Needed: 12,000 a year of the seat for the floating rear bearing of an electric motor. It belongs to an aluminium housing that warms from 20 to 100 °C. Depths are taken rearward from the housing's front joint face.

- The bearing is 62 mm outside and 16 mm wide, and stands from 33 to 49 mm. It enters from the front.
- Its outer ring must slide lengthwise, hot or cold, because shaft and housing grow apart by about 0.16 mm.
- A wave washer, 61.6 mm outside, pushes on the ring's rear face with 120 N and bears on the housing at 51.8 mm.
- Radial load is 630 N.
- The housing's hub round the seat is 74 mm outside and starts at 32 mm. A fixed brake body with a 76 mm bore surrounds the hub.

The ring has to slide without rattling, so the clearance must stay small when hot. Aluminium would open by 62 x 0.000011 x 80 = 0.055 mm. A turned mild steel sleeve, cast into the hub, holds most of that back. It is three times as stiff as the alloy round it, so its bore opens by only a quarter as much, 0.014 mm.

Its bore is 62.02 mm, a sliding clearance of 0.02 mm cold and about 0.034 mm hot. This is its size after casting. As the alloy cools it can squeeze the sleeve by 62 x 160 / 210,000 = 0.05 mm, at the alloy's yield of 160 MPa, and the bearing would not go in. So the sleeve goes into the die with 0.3 mm of stock in its bore, which is finished in the casting. The sleeve runs from 32 to 50 mm, so the ring stays on steel as it floats. The washer behind it lies partly in the sleeve and partly in the housing's own bore. A 1 mm long lead-in at the front guides the bearing in, and the rear edge is chamfered 0.5 mm.

The 68 mm outside splits the room in the hub evenly: 3 mm of steel and 3 mm of alloy. One groove, 0.8 x 4.15 mm, fills with alloy and locks the sleeve lengthwise. It leaves a wall of 2.2 mm. The outside is also knurled, which the model leaves off, so that the sleeve can't turn in the alloy.

The model, in CadQuery:

```python
"""Rear sleeve."""

import cadquery as cq

LEAD_IN = 0.5
FLANGE_T = 18
LAND = 1
REAR_SLEEVE_D = 68
ANCHOR = (0.8, 4.15)
FRAME_AT, FRAME_L = FLANGE_T + LAND, 142
REAR_BEARING, REAR_BEARING_AT = (30, 62, 16), 194  # 6206
WAVE = (61.6, 52.3, 0.7, 2.8)  # wave washer: outside, inside, strip, working height
REAR_AT = FRAME_AT + FRAME_L
SEAT_Z = 57.5
REAR_HUB_Z = 32
THROAT_BORE = 30


def section(points):
    """Half a section through the Z axis, from (radius, z) corners."""
    return cq.Workplane("XZ").polyline(points).close()


def band(r0, r1, z0, z1):
    return section([(r0, z0), (r1, z0), (r1, z1), (r0, z1)])


def sleeve_blank(outside, inside, anchor_at):
    """A sleeve without its front lead-in, from the corners of its finished bore."""
    blank = section([*inside, (outside / 2, inside[-1][1]), (outside / 2, inside[0][1])]).revolve(360, (0, 0, 0), (0, 1, 0))
    anchor = band(outside / 2 - ANCHOR[0], outside, anchor_at, anchor_at + ANCHOR[1]).revolve(360, (0, 0, 0), (0, 1, 0))
    return blank.cut(anchor)


REAR_FLOOR = REAR_BEARING_AT - REAR_AT + REAR_BEARING[2] + WAVE[3]  # where the wave washer bears
REAR_SEAT_R, REAR_SLEEVE_END, REAR_ANCHOR_Z = REAR_BEARING[1] / 2 + 0.01, REAR_FLOOR - WAVE[3] + 1, REAR_HUB_Z + 7
REAR_BORE = [(REAR_BEARING[1] / 2 + LEAD_IN, REAR_HUB_Z), (REAR_SEAT_R, REAR_HUB_Z + 1), (REAR_SEAT_R, REAR_FLOOR), (THROAT_BORE / 2, REAR_FLOOR), (THROAT_BORE / 2, SEAT_Z + 1)]
REAR_SLEEVE_BORE = [(REAR_SEAT_R, REAR_HUB_Z), (REAR_SEAT_R, REAR_SLEEVE_END - LEAD_IN), (REAR_SEAT_R + LEAD_IN, REAR_SLEEVE_END)]


def rear_sleeve_blank():
    return sleeve_blank(REAR_SLEEVE_D, REAR_SLEEVE_BORE, REAR_ANCHOR_Z)


lead_in = section([(0, REAR_HUB_Z), *REAR_BORE[:2], (0, REAR_BORE[1][1])]).revolve(360, (0, 0, 0), (0, 1, 0))
sleeve = rear_sleeve_blank().cut(lead_in)

result = sleeve
```
